- The job: stiffen a boat's hatch from inside, where an antenna mount is screwed on outside.
- The hatch is 2.8 mm ABS. Its flat is 124 mm fore and aft and at least 100 mm across, centred on the mount.
- The mount's round flange is 66 mm across and 5 mm thick. Four M4 × 16 screws on a 50 mm circle, at 45° to the keel, come through flange, hatch and this part into lock nuts.
- Load: 13 N sideways, 78 mm above the hatch, when the boat runs aground; about 1 N m.
- Damp air, some spray.
- 60 a year are needed.

Without a backing, four M4 nuts would press on thin ABS and the hatch would flex at the flange's edge. The part therefore has to reach past the 66 mm flange.

A flat plate does that, laser-cut from 5052-H32 sheet and tumbled to take off the edges. It needs no bend and no tapping, as the screws end in nuts.

- **Outline:** 120 × 72 with fully round ends. It reaches 3 mm past the flange across the boat and 27 mm fore and aft, and stays within the flat. The round ends leave no corner to dig into the ABS.
- **Thickness:** 2.5 mm. Flange, hatch and plate make 10.3 mm, which leaves 5.7 mm of the 16 mm screw for the lock nut.
- **Holes:** four of 4.5, matching the hatch.

The plate is glued to the hatch, so it stays put when the mount is taken off.

CAD program (OpenSCAD, mm):

```openscad
// Post backing.

$fn = 96;

m4_clear = 4.5;
post_backing = [120, 72, 2.5];
gnss_pcd = 50;

eps = 0.01;

module slot_overall(length, width) {
    hull()
        for (side = [-1, 1])
            translate([side * (length - width) / 2, 0])
                circle(d = width);
}

module on_circle(pcd, count, start = 0) {
    for (k = [0 : count - 1])
        rotate(start + 360 * k / count)
            translate([pcd / 2, 0])
                children();
}

difference() {
    linear_extrude(post_backing[2])
        slot_overall(post_backing[0], post_backing[1]);

    on_circle(gnss_pcd, 4, 45)
        translate([0, 0, -eps])
            cylinder(d = m4_clear, h = post_backing[2] + 2 * eps);
}
```
